- Carries a robot link and serves as inner ring of the gearbox's output bearing; z = 0 is the link's face.
- Link: eight M8, 12 deep, on 42; 20 H7 bore 12 deep; O-ring 53 x 1.
- Seal lips on 58, at z = 2.3 and 4.7, fitted from the link side.
- Rollers: 38, 5 x 4.8, crossed at 45 degrees on 62, centred at z = 11.5; outer land 62.6.
- Gear cup: 40 boss seats at z = 15; eight M6 on 30 reach to z = 3; four 3 x 12 dowels on 26, midway between screws, start at z = 9. The cup's thin base, outside the boss, flexes from z = 17.3 on.
- A 19.99 spigot fills the bore behind z = 12.
- Loads: 9.6 kN radial, 156 N m tilting, 284 N m momentary torque.
- 10,000 a year, greased.

Making link flange and inner race one piece removes a joint from the load path. The race decides the material: 100Cr6, forged, turned, drilled and tapped, then hardened through. Race, seal track, bore, faces and dowel seats are ground afterwards.

The M8 threads come within 2.2 mm of the raceway's relief groove. They are blind, drilled 14 mm deep, with a 1 mm floor radius for the quench. The M6 threads go right through.

Each dowel hole is 3 mm for 6 mm, then 2.6 mm, so the pin stops on a step and can be knocked out. The cup's seat is sunk 1.5 mm below the rim, which ends at z = 16.5 and so stays clear of the flexing base.

A 17 degree cone from 56.8 to 58 mm leads the seal on. The O-ring groove, 52.2 to 54.9 mm, leaves 0.95 mm of face outside it.

CAD program (CadQuery, mm):

```python
"""Output flange. The inner ring of the crossed roller bearing: the load is screwed to z = 0, the cup to the recess behind."""

from math import cos, radians, sin, sqrt
import cadquery as cq

ROLLERS_AT = 11.5
CUP_AT = 15
EDGE = 0.3
LEAD_IN = 0.5
ROLLER_PCD = 62
ROLLER_D = 5
RACE_HALF = ROLLER_D / sqrt(2)  # half the diagonal of the square raceway
RELIEF_W, RELIEF_DEPTH = 1, 0.3  # run-out for the grinding wheel
INNER_LAND_D = 61.4
OUTPUT_D, OUTPUT_H = 58, 16.5
OUTPUT_BORE = 20
LOAD_PCD, LOAD_HOLES, LOAD_THREAD, LOAD_DEPTH = 42, 8, 8, 12
LOAD_DRILL_DEPTH, LOAD_FLOOR_R = 14, 1  # blind, with a round corner for the quench
OUTPUT_GROOVE = (52.2, 54.9, 0.75)  # the O-ring bears on the outer wall, where the pressure inside pushes it
SEAL_TRACK_H = 7
SEAL_LEAD_D, SEAL_LEAD_H = 56.8, 2  # a 17 degree cone takes the lip from its fitting sleeve onto the track
JIG_HOLES, JIG_DEPTH = 2, 4  # blind; they clock the flange in the grinder's and the fitter's jigs
CUP_SEAT_D = 50
CUP_PCD = 30
CUP_SCREWS = 8
CUP_THREAD = 6
DOWEL_PCD = 26
DOWELS = 4
DOWEL_D = 3
DOWEL_ANGLE = 180 / CUP_SCREWS
DOWEL_GRIP, KNOCK_OUT_D = 6, 2.6  # length in the output flange, and the smaller hole that it stops on
TAP_DRILL = {3: 2.5, 5: 4.2, 6: 5, 8: 6.8}


def polar(radius, angle):
    return radius * cos(radians(angle)), radius * sin(radians(angle))


def bolt_circle(diameter, count, start=0):
    return [polar(diameter / 2, start + 360 * k / count) for k in range(count)]


LOAD_XY = bolt_circle(LOAD_PCD, LOAD_HOLES, DOWEL_ANGLE)
CUP_XY = bolt_circle(CUP_PCD, CUP_SCREWS)
DOWEL_XY = bolt_circle(DOWEL_PCD, DOWELS, DOWEL_ANGLE)
JIG_XY = bolt_circle(DOWEL_PCD, JIG_HOLES, -DOWEL_ANGLE)


def half_section(corners):
    """The half section of a round piece. A corner is (diameter, z), followed by "C" and a size if it is chamfered."""
    points = [cq.Vector(d / 2, z) for d, z, *_ in corners]
    path = []
    for k, (_, _, *edge) in enumerate(corners):
        if edge:
            size = edge[1]
            path += [points[k] + (points[n % len(points)] - points[k]).normalized() * size for n in (k - 1, k + 1)]
        else:
            path.append(points[k])
    return cq.Workplane("XZ").polyline(path).close()


def face_groove(groove):
    """The ring of an O-ring groove in the face at z = 0."""
    return cq.Workplane("XY").circle(groove[1] / 2).circle(groove[0] / 2).extrude(groove[2])


RACE_BOTTOM_D = ROLLER_PCD - 2 * RACE_HALF
INNER_MOUTH = (INNER_LAND_D - RACE_BOTTOM_D) / 2  # half the width of the groove at its land
OUTPUT_SECTION = [
    (OUTPUT_BORE, 0, "C", LEAD_IN),
    (SEAL_LEAD_D, 0),
    (OUTPUT_D, SEAL_LEAD_H),
    (OUTPUT_D, SEAL_TRACK_H - RELIEF_W),
    (OUTPUT_D - 2 * RELIEF_DEPTH, SEAL_TRACK_H - RELIEF_W),
    (OUTPUT_D - 2 * RELIEF_DEPTH, SEAL_TRACK_H),
    (INNER_LAND_D, SEAL_TRACK_H, "C", EDGE),
    (INNER_LAND_D, ROLLERS_AT - INNER_MOUTH),
    (RACE_BOTTOM_D + RELIEF_W, ROLLERS_AT - RELIEF_W / 2),
    (RACE_BOTTOM_D - 2 * RELIEF_DEPTH, ROLLERS_AT - RELIEF_W / 2),
    (RACE_BOTTOM_D - 2 * RELIEF_DEPTH, ROLLERS_AT + RELIEF_W / 2),
    (RACE_BOTTOM_D + RELIEF_W, ROLLERS_AT + RELIEF_W / 2),
    (INNER_LAND_D, ROLLERS_AT + INNER_MOUTH),
    (INNER_LAND_D, OUTPUT_H, "C", EDGE),
    (CUP_SEAT_D + 2 * (OUTPUT_H - CUP_AT), OUTPUT_H),
    (CUP_SEAT_D, CUP_AT),
    (OUTPUT_BORE, CUP_AT, "C", LEAD_IN),
]

load_drills = (
    cq.Workplane("XY")
    .pushPoints(LOAD_XY)
    .circle(TAP_DRILL[LOAD_THREAD] / 2)
    .extrude(LOAD_DRILL_DEPTH)
    .faces(">Z")
    .edges()
    .fillet(LOAD_FLOOR_R)
)
jig_drills = cq.Workplane("XY").pushPoints(JIG_XY).circle(KNOCK_OUT_D / 2).extrude(JIG_DEPTH)

flange = (
    half_section(OUTPUT_SECTION)
    .revolve(360, (0, 0, 0), (0, 1, 0))
    .cut(face_groove(OUTPUT_GROOVE))
    .cut(load_drills)
    .copyWorkplane(cq.Workplane("YX"))  # seen from below
    .pushPoints(LOAD_XY)
    .cskHole(LOAD_THREAD, LOAD_THREAD + 2 * EDGE, 90, LOAD_DEPTH)
    .cut(jig_drills)
    .copyWorkplane(cq.Workplane("XY", origin=(0, 0, CUP_AT)))
    .pushPoints(CUP_XY)
    .cskHole(CUP_THREAD, CUP_THREAD + 2 * EDGE, 90)
    .pushPoints(DOWEL_XY)
    .cskHole(DOWEL_D, DOWEL_D + 2 * EDGE, 90, DOWEL_GRIP)
    .pushPoints(DOWEL_XY)
    .hole(KNOCK_OUT_D)
)

result = flange
```
